- Encloses a robot's shoulder drive from below and the sides, for daily wiping.
- Datum: drive axis at the front face of its bracket; lengths run back from there.
- Bracket: 185 mm wide at its lower edge, 82 below the axis. The side away from the foot leans out to 102 from the axis at its top, 144 above. On one side its foot stands 97 to 115 from the axis, back to 56, from axis height up to 106.
- Drive: flange Ø145 near the bracket, then a 100 mm square motor from 128 to 292. Plugs on the foot's side reach 77 from the axis.
- Fixing: four M5 nuts on a rail 83 below the axis, 56 to each side, 44 and 96 back.
- A separate lid closes the top; its skirt hangs to 110 above the axis, and the cover must slip into it from below. Inside, the skirt's lower edge is 221 wide at the datum and 161 at its rounded end, 451.5 back; going up, it leans in 3°.
- Room: up to 500 back.
- Motor surface up to 95 °C in a hot hall.
- 900 a year.

A large, lightly loaded shell at 900 a year suits vacuum forming: ABS over one simple mould, then trimming. The sheet must start at 7 mm to leave the 3 mm wall: clamped 60 mm outside the rim all round, about 0.18 m² of it stretches to about 0.40 m², so a 3 mm sheet would end at about 1.3 mm on average. It is blown into a bubble first, so that it thins more evenly. An injection tool this long would cost far more.

The process asks for draft and soft corners, so the walls lean 3° and the floor's edges are R20. The floor follows the drive. It lies 86 mm under the axis at the flange, leaving 10 mm inside, and ramps up to 60 mm under the motor, leaving 7 mm. The half-width falls from 109 mm at the mouth to 79 mm at the rounded end, which still clears the plugs.

The cover is 450 mm long, so about 155 mm behind the motor stays empty. Its rim stands at 124 mm, 14 mm inside the lid's skirt, with 0.8 mm of play all round. One wall is cut away round the bracket's foot. Four 5.5 mm holes in the floor take the screws, so the cover drops off downward.

ABS has little margin near a 95 °C motor; the air gap has to be proved in a hot hall.

The part in CadQuery (millimetres):

```python
"""Drive cover."""

import math
import cadquery as cq

CLEARANCE = {3: 3.4, 4: 4.5, 5: 5.5, 6: 6.6, 8: 9, 10: 11}
COVER_LENGTH, COVER_HALF, COVER_END_HALF, COVER_END_R = 450, 109, 79, 55  # at the rim
COVER_RIM, COVER_DRAFT, COVER_WALL, COVER_EDGE_R = 124, 3, 3, 20
COVER_FLOOR = (-86, -60)  # under the reducer, under the motor
COVER_RAMP, COVER_RAMP_R = (-130, -250), 200
COVER_NOSE, COVER_NOSE_ANGLE, COVER_NOSE_R = -385, 45, 90
COVER_NOTCH = (-60, -12)  # Y and Z to which the wall on the foot's side (-X) is cut away round the bracket's foot
RAIL_Z = COVER_FLOOR[0] + COVER_WALL
COVER_SCREWS = [(x, y) for x in (-56, 56) for y in (-44, -96)]


def cover_plan(inset, past):
    """The rim's outline, inset all round and drawn on past the open end."""
    slope = (COVER_HALF - COVER_END_HALF) / COVER_LENGTH
    near, far = COVER_HALF + slope * past - inset, COVER_END_HALF + slope * inset - inset
    corners = [(-near, past), (-far, inset - COVER_LENGTH), (far, inset - COVER_LENGTH), (near, past)]
    return cq.Sketch().polygon([*corners, corners[0]]).vertices("<Y").fillet(COVER_END_R - inset).reset()


def cover_side(inset, past, top):
    """The floor seen from the side: deep under the reducer, a ramp, and a slanted nose."""
    deep, shallow = (z + inset for z in COVER_FLOOR)
    ramp = math.atan2(COVER_FLOOR[1] - COVER_FLOOR[0], COVER_RAMP[0] - COVER_RAMP[1])
    foot, head = (y + inset * math.tan(ramp / 2) for y in COVER_RAMP)
    nose, end = COVER_NOSE + inset * math.tan(math.radians(COVER_NOSE_ANGLE / 2)), -COVER_LENGTH - 20
    corners = [
        (past, deep),
        (past, top),
        (end, top),
        (end, shallow + (nose - end) * math.tan(math.radians(COVER_NOSE_ANGLE))),
        (nose, shallow),
        (head, shallow),
        (foot, deep),
    ]
    side = cq.Sketch().polygon([*corners, corners[0]])
    for y, z, radius in (
        (foot, deep, COVER_RAMP_R - inset),
        (head, shallow, COVER_RAMP_R + inset),
        (nose, shallow, COVER_NOSE_R - inset),
    ):
        side = side.vertices(cq.selectors.NearestToPointSelector((y, z, 0))).fillet(radius).reset()
    return side


def cover_form(inset, past=0, above=0):
    """The cover as a solid, inset from its outer skin, reaching past its open end and above its rim."""
    top, lean = COVER_RIM + above, above * math.tan(math.radians(COVER_DRAFT))
    side = (
        cq.Workplane("YZ")
        .placeSketch(cover_side(inset, past + 30, top + 10))
        .extrude(2 * COVER_HALF, both=True)
    )
    beyond = cq.Workplane("XY", origin=(0, past, 0)).box(600, 100, 600, centered=(True, False, True))

    def round_floor(e):
        box = e.BoundingBox()
        return box.zmax < 40 and box.ymin < past and box.xlen < COVER_END_HALF + 20

    return (
        cq.Workplane("XY", origin=(0, 0, top))
        .placeSketch(cover_plan(inset - lean, past + 60))
        .extrude(-(top - COVER_FLOOR[0] + 10), taper=COVER_DRAFT)
        .intersect(side)
        .edges()
        .filter(round_floor)
        .fillet(COVER_EDGE_R - inset)
        .cut(beyond)
    )


notch = cq.Workplane("XY", origin=(-COVER_HALF - 5, *COVER_NOTCH)).box(25, 100, 150, centered=False)
screws = (
    cq.Workplane("XY", origin=(0, 0, RAIL_Z))
    .pushPoints(COVER_SCREWS)
    .circle(CLEARANCE[5] / 2)
    .extrude(-COVER_WALL)
)

cover = cover_form(0).cut(cover_form(COVER_WALL, 5, 5)).cut(notch).cut(screws)

result = cover
```
